Between a robot's last joint and its tool flange sits a piece that lets the two be coupled and parted with a spanner. Datum: the edge where the joint's flange enters.

- The joint's flange has a Ø64.96 spigot, 6.2 mm long, and a Ø66 rim 0.8 mm thick beyond it, with keyholes through both for the screws' heads. It seats on the spigot's end; the rim stays 0.2 mm clear of this piece. Ten M3 × 12 hexagon screws, with 0.5 mm washers included in that length, must stand ready in this piece on a 56 mm circle, every 30° except at 0° and 180°.
- An M3 × 8 socket screw enters from the side at 0°, 3 mm down, into the spigot.
- A plastic sliding ring on the rim bridges the spanner gap; a rubber band round it seals on this piece's upper face.
- The tool flange is Ø70, with a Ø48 H8 bore and an O-ring of Ø63 mean diameter in its face.
- Wires and a rubber boot pass through the middle.
- Peak load 36 N m in twist, 54 N m in tilt.
- IP54; handled daily.
- 1,200 a year.

Two sets of screws share one floor: ten that the joint hangs on and those that hold the tool flange. I put both on the 56 mm circle, inside the O-ring. Ten M3 threads take the standing screws, which engage 4.5 mm of the 6 mm floor. Twelve countersunk M2.5 screws lie between them, 15° off. In tilt the worst carries 4 × 54 / (12 × 0.056) = 321 N. Their heads sink below the floor, so the joint's flange seats flat.

The ring is 12 mm high and Ø70 outside, flush with the tool flange. Its recess is Ø65 H8 and 6 mm deep; below, a pilot of Ø47.96, 1.2 mm long, centres it in the tool flange. A 44 mm bore passes the wires. The side screw gets a Ø3.4 hole and a shallow spot face.

It is turned from 6061-T6, drilled and tapped, then anodised for handling.

The model, in CadQuery:

```python
"""Tool ring."""

import math
import cadquery as cq

CLEARANCE = {2: 2.4, 2.5: 2.9, 3: 3.4, 4: 4.5, 5: 5.5, 6: 6.6, 8: 9, 10: 11}
SUNK_HEAD = 2.24  # ISO 10642, in diameters
SUNK_BELOW = 0.1  # a countersunk head under its face
SLIP = 0.04  # off a spigot's diameter
LEAD_IN = 0.4
LOCATING_SCREW = (3, 8)
SPOT_FACE = (6.4, 0.4)  # under the locating screw: across, deep

# The port's recess. Origin on the port's face, z out of the port, x to the locating screw.
D, SPIGOT, DEPTH, PCD = 70, 65, 6, 56
PLACES = 12  # round the circle; the two on the x axis have no screw
SCREW = (3, 12)

TOOL_RING, TOOL_RING_BORE, TOOL_PILOT = 12, 44, 1.2
TOOL_SCREW, TOOL_SCREWS = (2.5, 10), 12
TOOL_ROOM = 48
CHAMFER = 0.3


def countersink_d(m):
    return SUNK_HEAD * m + 2 * SUNK_BELOW


def tool_ring_section():
    pilot, bore, rim, recess = (TOOL_ROOM - SLIP) / 2, TOOL_RING_BORE / 2, D / 2, SPIGOT / 2
    bottom = -TOOL_RING - TOOL_PILOT
    return cq.Workplane("XZ").polyline([
        (bore, bottom),
        (pilot - CHAMFER, bottom),
        (pilot, bottom + CHAMFER),
        (pilot, -TOOL_RING),
        (rim - CHAMFER, -TOOL_RING),
        (rim, -TOOL_RING + CHAMFER),
        (rim, -CHAMFER),
        (rim - CHAMFER, 0),
        (recess + LEAD_IN, 0),
        (recess, -LEAD_IN),
        (recess, -DEPTH),
        (bore + LEAD_IN, -DEPTH),
        (bore, -DEPTH - LEAD_IN),
    ]).close()


def make_tool_ring():
    floor = cq.Workplane("XY", origin=(0, 0, -DEPTH))
    angles = [math.radians(360 * k / PLACES) for k in range(PLACES) if 2 * k % PLACES]
    ring = (
        tool_ring_section()
        .revolve(360, (0, 0, 0), (0, 1, 0))
        # Threads for the coupling screws
        .copyWorkplane(floor)
        .pushPoints([(PCD / 2 * math.cos(a), PCD / 2 * math.sin(a)) for a in angles])
        .hole(SCREW[0])
        .copyWorkplane(floor)
        .polarArray(PCD / 2, 180 / TOOL_SCREWS, 360, TOOL_SCREWS)
        .cskHole(CLEARANCE[TOOL_SCREW[0]], countersink_d(TOOL_SCREW[0]), 90)
    )

    # The locating screw's hole
    side = cq.Workplane("YZ", origin=(D / 2 + 1, 0, -DEPTH / 2))
    spot_face = side.circle(SPOT_FACE[0] / 2).extrude(-(1 + SPOT_FACE[1]))
    screw_hole = side.circle(CLEARANCE[LOCATING_SCREW[0]] / 2).extrude(-(2 + (D - SPIGOT) / 2))
    return ring.cut(spot_face).cut(screw_hole)


result = make_tool_ring()
```
